- Covers the spinning wheels of a ball shooter and swings away for the shot. One a year.
- Datum: hinge axis, which lies across the front of the tower.
- Hinge shaft: 6 mm, with a flat facing forward 2.4 mm from the axis when closed. M3 threads in the flat at the middle and 70 mm to each side.
- An actuator turns the shaft 110° upward and forward, with 0.2 N m.
- Wheels and discs: up to 44 mm radius, axis 36 mm behind the hinge and 35 mm below it. The wheels reach 40 mm to each side of the middle; the 44 mm discs stand 88 to 100 mm from it, one on each side.
- The 203 mm ball leaves forward and upward at 41°. Its underside passes 11 mm above the hinge axis.
- The posts beside the hinge are 211 mm apart, and the side walls behind them 231 mm.
- A fixed wheel guard stands between the posts, 11 mm in front of the hinge axis. Its top edge is 12 mm below that axis.
- Indoors; hands may touch it when closed.

The open lid should lie along the ball's path, under it. The ball climbs at 41° and the actuator turns 110°, so the closed lid has to slope 180 - 41 - 110 = 29°, rising inward over the wheels. Opened, it is parallel to the flight and about 34 mm below the ball.

The actuator's 0.2 N m calls for little weight. In 1.5 mm 5052 sheet, cut and folded, the lid weighs about 0.15 kg. With its centre some 70 mm from the hinge, that asks at most 0.10 N m, half of what the actuator gives.

A lip 29 mm high lies on the shaft's flat and takes three M3 screws. Above it the sheet bends inward and runs 125 mm, clearing the 44 mm discs by 26 mm.

Thin sheet would flap, so both sides are folded, to 26 mm above the sheet. They stand up when the lid is closed, and so point away from the ball when it is open. Overall width is 200 mm, leaving under 6 mm to each post.

A lid 176 mm wide would end 88 mm from the middle, where the discs begin, and a finger could reach them through 18 mm at each post. At 200 mm it covers them. The lip and the first 12 mm of the sheet are as wide as the folded sides, and a 2 mm notch lets the sides fold freely. Behind the posts the walls stand further apart, so their designer is asked for a fixed ledge 10 mm wide on each side wall, beside the closed lid, to keep the gap as small there.

More than 80 mm from the middle, the lip ends level with the hinge axis: its lower edge swings 7 mm round that axis, and the discs come within about 6 mm of it. That cut leaves 13 mm open between the wheel guard and the shaft, right in front of the discs. So the guard's designer is asked for a strip of 1.5 mm sheet, screwed along the guard's top edge once the shooter is in. It leans back to end 8 mm below the hinge axis and 4 mm in front of it, which clears the swinging lip by almost 2 mm. In front of the discs that would leave 6 mm to the shaft, and a fingertip could still touch them close behind. More than 82 mm from the middle, the strip therefore runs on to end 6.5 mm below the axis and 2 mm in front of it. There it leaves under 4 mm to the shaft, and clears the open lip by 1.5 mm and the discs by 2 mm.

Until the ledges and the strip are fitted, a finger can still reach the discs, and the wheels must not run with hands near the lid.

CAD program (CadQuery, mm):

```python
"""Shooter lid."""

import cadquery as cq

CLEAR = {3: 3.4, 4: 4.5, 5: 5.5, 6: 6.6}
LID_SLOPE = 29
LID_L = 125
LID_BACK = 6
LID_W = 200  # covers the discs, which end 100 from the middle
LID_T = 1.5
LID_SIDE = 24
LID_LIP, LID_SIDE_FROM = 23, 14
LID_SCREW_XS = (-70, 0, 70)
LID_CUT_X = 80  # from here out the lip ends level with the hinge axis, to swing clear of the discs
LID_NOTCH = 2  # between the sheet's wide front and its folded sides


def lid_sheet():
    """Its base is the upright lip on the shaft: x across the tower, y up from the hinge axis, z forward from the shaft's flat, 2.4 in front of that axis."""
    t, r, half, length = LID_T, 2, LID_W / 2, LID_L - LID_SIDE_FROM
    fold, front = r + t, LID_SIDE_FROM - LID_NOTCH  # how far inside the lid's width the sides' bends start; where the wide front ends
    inner = half - fold

    lip = (
        cq.Workplane("XY")
        .polyline([(-half, 0), (-LID_CUT_X, 0), (-LID_CUT_X, -LID_BACK), (LID_CUT_X, -LID_BACK),
                   (LID_CUT_X, 0), (half, 0), (half, LID_LIP), (-half, LID_LIP)])
        .close()
        .pushPoints([(x, 0) for x in LID_SCREW_XS])
        .circle(CLEAR[3] / 2)
        .extrude(t)
    )
    lip_bend = (
        cq.Workplane("XZ", origin=(0, LID_LIP, 0))
        .moveTo(0, t / 2)
        .rect(LID_W, t)
        .revolve(90 - LID_SLOPE, (0, -r), (-1, -r))
    )

    # The top and its sides are drawn flat, with y running forward from the lip's bend
    top = (
        cq.Workplane("XY")
        .polyline([(-half, 0), (half, 0), (half, front), (inner, front),
                   (inner, LID_L), (-inner, LID_L), (-inner, front), (-half, front)])
        .close()
        .extrude(t)
    )
    side_bend = (
        cq.Workplane("YZ", origin=(-inner, LID_SIDE_FROM, 0))
        .rect(length, t, centered=False)
        .revolve(90, (0, fold), (1, fold))
    )
    side = (
        cq.Workplane("YZ", origin=(-half, LID_SIDE_FROM, fold))
        .polyline([(0, 0), (length, 0), (length, LID_SIDE), (20, LID_SIDE), (0, 8)])
        .close()
        .extrude(t)
        .union(side_bend)
    )
    top = top.union(side).union(side.mirror("YZ"))

    # Fold the top forward about the axis of the lip's bend
    top = (
        top.translate((0, 0, r))
        .rotate((0, 0, 0), (1, 0, 0), LID_SLOPE - 90)
        .translate((0, LID_LIP, -r))
    )
    return lip.union(lip_bend).union(top)


result = lid_sheet()
```
